- Closes the lower end of a lift ram's barrel and guides the plunger. Oil pressure never reaches it.
- Datum: ram axis; height 0 is the lowest face of the ram.
- Plunger: 110 mm, chromed, must touch no metal here.
- Barrel: end face at height 14, outside 160 mm. A 128 mm seat runs from there up to 54. There are six M6 threads on a 144 mm circle, 16 mm deep.
- A breather hole of 9 mm enters the seat at height 48 and must stay open.
- Bought parts to house: a wiper 110 x 120 x 6 mm, and a guide band 25 mm wide and 1.5 thick.
- With the ram fully in, it stands on a flat steel face 140 mm wide with up to 132 kN.
- Braking at full stroke pushes the plunger sideways with about 55 kN.
- 160 a year.

Side load and standing load both call for steel. I turn the gland from C45 hollow bar, with seat, bore and both grooves in one chucking so that they run true to each other, and blacken it.

A spigot of 127.95 mm fits the barrel's seat and takes the side push. It ends at height 41, below the breather hole, whose lower edge is at 43.5. The flange is 14 mm thick and as wide as the barrel, so standing load goes straight into the barrel's wall. On the 140 mm face it bears at about 16 MPa.

The bore is 110.6 mm, so the plunger runs on the guide band alone. The band's groove is 113 mm across and 25 long, and 55 kN on it makes 20 MPa. The wiper sits below it, nearest the dirt.

Six M6 screws are sunk 7 mm into the underside, so no head stands proud when the ram rests on it.

The model, in build123d:

```python
"""Gland. Carries the wiper and the plunger's guide band. Stops outside the ram end its stroke, so nothing inside the barrel ever strikes the gland."""

import math
from build123d import *

ROD_D = 110
BAND_GAP = 0.6
SPIGOT_PLAY = 0.05
GLAND_T, GLAND_H, GLAND_SEAT, GLAND_PCD, GLAND_THREAD, GLAND_SINK = 14, 41, (128, 54), 144, (6, 16), (11, 7)  # the seat is the barrel's: diameter, upper end; it is wider than the barrel's bore above it, so the seal that runs there goes in past the breather hole untouched
WIPER_GROOVE, BAND_GROOVE = (120, 3, 9), (113, 12, 37)  # in the gland: diameter, from, to
BARREL_D = 160
CLEAR = {3: 3.4, 4: 4.5, 5: 5.5, 6: 6.6, 8: 9, 10: 11, 12: 13.5, 16: 17.5, 20: 22}
DOWN = (Align.CENTER, Align.CENTER, Align.MAX)


def polar(r, angle):
    return r * math.cos(math.radians(angle)), r * math.sin(math.radians(angle))


def bolt_circle(d, count, start=None):
    return [polar(d / 2, (180 / count if start is None else start) + 360 * i / count) for i in range(count)]


def holes(plane, points, d, depth):
    """Round holes that go into the part from a plane."""
    with Locations(*[plane.location * Pos(p) for p in points]):
        Cylinder(d / 2, depth, align=DOWN, mode=Mode.SUBTRACT)


def underside(z=0):
    return Plane((0, 0, z), x_dir=(1, 0, 0), z_dir=(0, 0, -1))


def section(points):
    """The half section of a turned piece, from (radius, z) points."""
    with BuildSketch(Plane.XZ) as s:
        with BuildLine():
            Polyline(*points, close=True)
        make_face()
    return s.sketch


GLAND_SCREWS = bolt_circle(GLAND_PCD, 6, 0)


def grooved(r, *grooves):
    """Half section of grooves in a face of radius r, from the lowest up."""
    return [point for d, start, end in grooves for point in ((r, start), (d / 2, start), (d / 2, end), (r, end))]


r, out, seat = (ROD_D + BAND_GAP) / 2, BARREL_D / 2, (GLAND_SEAT[0] - SPIGOT_PLAY) / 2
with BuildPart() as p:
    revolve(section([(r, 0.5), (r + 0.5, 0), (out - 1, 0), (out, 1), (out, GLAND_T), (seat, GLAND_T), (seat, GLAND_H - 1), (seat - 1, GLAND_H), (r + 1, GLAND_H), (r, GLAND_H - 1),
                     *grooved(r, WIPER_GROOVE, BAND_GROOVE)[::-1]]), Axis.Z)
    holes(underside(), GLAND_SCREWS, CLEAR[GLAND_THREAD[0]], GLAND_T)
    holes(underside(), GLAND_SCREWS, *GLAND_SINK)

result = p.part
```
